This part ties a solar-panel scrubbing head together. Origin midway between the brush shafts, y towards the pole.
- Gearboxes stand on top. Their 44.8 mm bosses pass through at (±150, 0), with M4 screws at x ±106.5 and ±135.5, y ±30.6.
- The pole arm: M4 at x −1 and 11, y 3 and 46. It brings 50 N down at y 194 and 10 N m about x.
- Nozzle: M20 neck at (0, −22), with flats 18 apart that face ±y.
- Board pillars, 4.2 across: x 27 and 57, y −13 and 47.
- Shell pillars, 7.1 across: (±50, 15) and (±150, 38).

Stay clear of 12.5 mm posts at (±52, −30), (±185, −3) and (±135, 47), and of a wall at y −38.5. Heat from the drives must reach the water-cooled nozzle. Expect splashes. We need 4,000 a year.

Everything sits on one level, so a flat plate does the job without a bend, and a laser cuts it without a tool. Aluminium 5052-H32 leads heat and stands splashes. The bar runs to x ±178 and y ±37.5. It deepens to y 54 only under the arm and the board, and two ears of 8 mm radius carry the outer shell pillars.

Slots 16 mm wide go round the front posts. Beside the left one, the pillar hole leaves about 52 mm of plate. The 50 N at y 194 and the 10 N m add up to 19.7 N m, and half of that twists each side. At 4 mm thickness the shear stress is 3 × 9,850 / (52 × 4²) = 36 MPa, against a yield in shear near 110 MPa.

The boss holes are 46 mm. The M4 points get 5.4 mm holes for clinch nuts, since 4 mm of aluminium gives a poor thread. The nozzle's hole has flats 18.3 mm apart, which keep the nozzle in line with the brushes.

CAD program (OpenSCAD, mm):

```openscad
// Carrier.

$fn = 96;

SIDES = [-1, 1];  // left, right
BRUSH_X = 150;  // each brush shaft from the middle
NOZZLE_Y = -22;
SHELL_SCREWS = [[185, -3, 177], [52, -30, 177], [135, 47, 177], [62, 100, 188]];  // x, y, end of the pilot hole; on both sides
CARRIER_T = 4;
CARRIER_X = 178;
CARRIER_Y = 37.5;
CARRIER_R = 25;
CARRIER_EAR_R = 8;
SHELF_XS = [-22, 64];  // the carrier is deeper under arm and board
SHELF_Y = 54;
SHELF_R = 10;
ARM_SCREWS = [for (x = [-1, 11], y = [3, 46]) [x, y]];
CARRIER_SCREWS = [for (p = [[50, 15], [BRUSH_X, 38]], s = SIDES) [s * p[0], p[1]]];
HANGER_D = 7.1;
CLINCH_4 = [5.4, 7.9];  // hole and body of the M4 clinch nuts
FOOT_XS = [-14.5, -43.5];
FOOT_Y = 30.6;
NECK_HOLE_D = 46;
NOZZLE_THREAD = 20;
NOZZLE_FLATS = 18;
NOZZLE_PLAY = 0.3;
BOARD_AT = [42, 17];
BOARD_HOLES = [for (x = [-15, 15], y = [-30, 30]) [x, y]];
FEET = [for (x = FOOT_XS, s = SIDES) [x, s * FOOT_Y]];
FOOT_SCREWS = [for (s = SIDES, p = FEET) [s * (BRUSH_X + p[0]), s * p[1]]];
STANDOFFS = [for (p = BOARD_HOLES) BOARD_AT + p];

module round_outer(r) {
    offset(r = r) offset(delta = -r) children();
}

module round_inner(r) {
    offset(r = -r) offset(delta = r) children();
}

module holes(points, d) {
    for (p = points) translate(p) circle(d = d);
}

module nozzle_neck(play = 0) {
    intersection() {
        circle(d = NOZZLE_THREAD + play);
        square([2 * NOZZLE_THREAD, NOZZLE_FLATS + play], center = true);
    }
}

module bar() {
    round_outer(CARRIER_R)
        square([2 * CARRIER_X, 2 * CARRIER_Y], center = true);
}

// Its 45 degree flanks run on down into the bar.
module shelf() {
    left = SHELF_XS[0];
    right = SHELF_XS[1];
    round_outer(SHELF_R)
        polygon([
            [left - SHELF_Y, 0],
            [right + SHELF_Y, 0],
            [right, SHELF_Y],
            [left, SHELF_Y]
        ]);
}

// The crossbar under both drives.
module carrier_flat() {
    difference() {
        round_inner(2) {
            round_inner(SHELF_R) {
                bar();
                shelf();
            }
            holes([CARRIER_SCREWS[2], CARRIER_SCREWS[3]], 2 * CARRIER_EAR_R);
        }

        // round the front screw wells
        for (s = SIDES)
            translate([s * SHELL_SCREWS[1][0], SHELL_SCREWS[1][1] - 8])
                hull()
                    for (y = [-8, 8]) translate([0, y]) circle(d = 16);

        translate([0, NOZZLE_Y]) nozzle_neck(NOZZLE_PLAY);

        holes([for (s = SIDES) [s * BRUSH_X, 0]], NECK_HOLE_D);
        holes(concat(FOOT_SCREWS, ARM_SCREWS), CLINCH_4[0]);
        holes(CARRIER_SCREWS, HANGER_D);
        holes(STANDOFFS, 4.2);
    }
}

linear_extrude(CARRIER_T) carrier_flat();
```
